Please design the clear window in front of a small robot's camera.

It closes a round seat in the body, centred 39 mm above the floor. The body there is an upright drum of 30.9 mm radius, which widens downward by 1° a side. The seat is 18.35 mm across and 1.05 mm deep, its floor follows the drum, and the opening behind it is 17.3 mm. A cone-shaped hood is bonded to the window's back: 17.1 mm outside and 15.4 mm inside at its mouth. The camera looks through the hood, 18° downward. Seat and hood share a notch, 1 mm wide and 1.4 mm high, 8.55 mm to one side of the centre.

The outside should be flush with the drum and have no edge that a fingernail catches. Children will touch it. 20,000 a year.

To be flush, the front has to be part of the drum's surface. I make the back follow the same curve 1 mm further in. The wall is then even, which bends the picture little and lets the plastic cool evenly.

Clear polycarbonate stands knocks, and an optical mould gives both faces their polish. The disc is 18.2 mm across, for 0.15 mm of play in the seat, and rests on a ring about 0.45 mm wide round the opening, where it is bonded. A 0.25 mm bevel takes the sharp edge off the front.

The gate can't be in the camera's view or on the visible face. It goes on one flank of the back, where the notch has room for its stub.

The part in build123d (millimetres):

```python
"""Camera window."""

import math
from build123d import *

DRAFT = 1.0  # deg, walls
BODY_TOP = 69.7
BODY_TOP_R = 30.4
APRON_Z = 26.2
CAMERA_Z = 39
WINDOW_D = 18.2
WINDOW_T = 1.0
WINDOW_BEVEL = 0.25
UP = (Align.CENTER, Align.CENTER, Align.MIN)


def tan(degrees):
    return math.tan(math.radians(degrees))


def polar(r, bearing):
    return r * math.sin(math.radians(bearing)), -r * math.cos(math.radians(bearing))


def body_r(z):
    """The body's outside widens toward the floor by its draft."""
    return BODY_TOP_R + (BODY_TOP - max(z, APRON_Z)) * tan(DRAFT)


def radial(bearing, r=0, z=0):
    """An upright plane that faces outward at a bearing: x across, y up."""
    return Plane((*polar(r, bearing), z), (*polar(1, bearing + 90), 0), (*polar(1, bearing), 0))


def post(places, start, end, d, draft=0.0, mode=Mode.ADD, on=Plane.XY):
    """Round posts or holes from level start to level end; d is the size at the end, and the start is wider by the draft."""
    wide = d + 2 * abs(end - start) * tan(draft)
    low, high = (wide, d) if end > start else (d, wide)
    with Locations(*[on.location * Pos(x, y, min(start, end)) for x, y in places]):
        if draft:
            Cone(low / 2, high / 2, abs(end - start), align=UP, mode=mode)
        else:
            Cylinder(d / 2, abs(end - start), align=UP, mode=mode)


def turned(*points, mode=Mode.ADD, arc=360):
    """A profile of (radius, height) revolved about the z axis."""
    with BuildSketch(Plane.XZ, mode=Mode.PRIVATE) as profile:
        Polygon(*points, align=None)
    return revolve(profile.sketch, Axis.Z, arc, mode=mode)


def drum(inset, mode=Mode.ADD):
    """What lies inside the body's outer face, less an inset."""
    return turned((0, APRON_Z), (body_r(APRON_Z) - inset, APRON_Z), (BODY_TOP_R - inset, BODY_TOP), (0, BODY_TOP), mode=mode)


def window_room(d, depth):
    """A round seat in the body's front, whose floor follows the drum."""
    with BuildPart() as room:
        post([(0, 0)], 24, 33, d, on=radial(0, 0, CAMERA_Z))
        drum(depth, Mode.SUBTRACT)
    return room.part


room = window_room(WINDOW_D, WINDOW_T)
with BuildPart() as window:
    add(room)
    drum(0, Mode.INTERSECT)
    chamfer(window.faces().sort_by(Axis.Y)[0].edges(), WINDOW_BEVEL)

result = window.part
```
